Two of these plates form a fork on a robot carriage and hold the lower end of an actuator or air cylinder. The cylinder's eye is 20 mm wide and turns on a 16 mm pin, whose axis is 56 mm out from the carriage's upright face. That face is 90 mm high, with bends of 9 mm outside radius at top and bottom, and the pin lies 4 mm above its top edge. Each fork takes up to 5.5 kN, nearly upright, in both directions. The robot stands in a barn and has two such forks; at 2,000 robots that makes 8,000 plates a year.

Each plate carries half the load, 2.75 kN, 56 mm from its root: 154 N m. I cut it from 8 mm stainless 304 and make the root 70 mm high, nearly all of the flat between the face's bends. The section modulus is 8 x 70² / 6 = 6,530 mm³, so the root sees 24 MPa. On the pin, 2,750 / (16 x 8) gives 21 MPa of bearing pressure, low enough for a joint that rocks all day.

The plate rises from the root to the high pin, and about 17 mm of metal stays round the hole. Its outer corners are rounded to 15 and 22 mm.

The hole is reamed to 16 mm in line with its partner after welding, because two plates drilled apart would pinch the pin. The shape is flat, so a laser does the rest.

CAD program (build123d, mm):

```python
"""Foot lug. x points out from the carriage and z up; the carriage's upright face is at x = 179, and its top edge at z = 846."""

import math
from functools import cache
from build123d import *

PLATE = 8
FOOT_PIN = (235, 850)
X, Y, Z = Vector(1, 0, 0), Vector(0, 1, 0), Vector(0, 0, 1)


def at_y(y):
    """Sketch plane (x, z); extrudes toward -y."""
    return Plane.XZ.offset(-y)


def corners(points, radii, closed):
    """A wire of straights through the points, with an arc in each corner that has a radius."""
    edges, spots = [], []
    for k, (p, r) in enumerate(zip(points, radii)):
        if r:
            a, b = (points[k - 1] - p).normalized(), (points[(k + 1) % len(points)] - p).normalized()
            half = math.radians(a.get_angle(b)) / 2
            spots.append((p + a * (r / math.tan(half)), p + (a + b).normalized() * (r / math.sin(half) - r), p + b * (r / math.tan(half))))
        else:
            spots.append((p,))
    for k, spot in enumerate(spots):
        ahead = spots[(k + 1) % len(spots)][0]
        if len(spot) == 3:
            edges.append(Edge.make_three_point_arc(*spot))
        if (closed or k < len(spots) - 1) and (ahead - spot[-1]).length > 1e-4:
            edges.append(Edge.make_line(spot[-1], ahead))
    return Wire(edges)


def outline(*points, r=0):
    """A face from its corners: (x, y), rounded by r, or (x, y, radius)."""
    if sum(a[0] * b[1] - a[1] * b[0] for a, b in zip(points, points[1:] + points[:1])) < 0:
        points = points[::-1]
    return Face(corners([Vector(p[:2]) for p in points], [p[2] if len(p) > 2 else r for p in points], True))


def aim(at, way):
    """A place whose z axis points along way: for a screw, out of its head."""
    way = Vector(way).normalized()
    return Location(Plane(at, z_dir=way, x_dir=Y if abs(way.Y) < 1e-6 else X if abs(way.X) < 1e-6 else Z))


def holes(places, d, depth=15):
    """Round holes along z of each place, depth to either side of it."""
    with Locations(*places):
        Hole(d / 2, depth)


FOOT_X = (104, 179)


@cache
def make_lug(outline_points, pin, d, t=PLATE):
    """A plate lug in the plane y = 0, with the hole for its pin."""
    with BuildPart() as lug:
        extrude(at_y(0) * outline(*outline_points), t)
        holes([aim((pin[0], 0, pin[1]), Y)], d)
    return lug.part


x, z = FOOT_PIN

result = make_lug(((FOOT_X[1], 766), (205, 766, 15), (x + 34, z, 22), (x + 4, z + 36, 22), (FOOT_X[1], 836)), FOOT_PIN, 16)
```
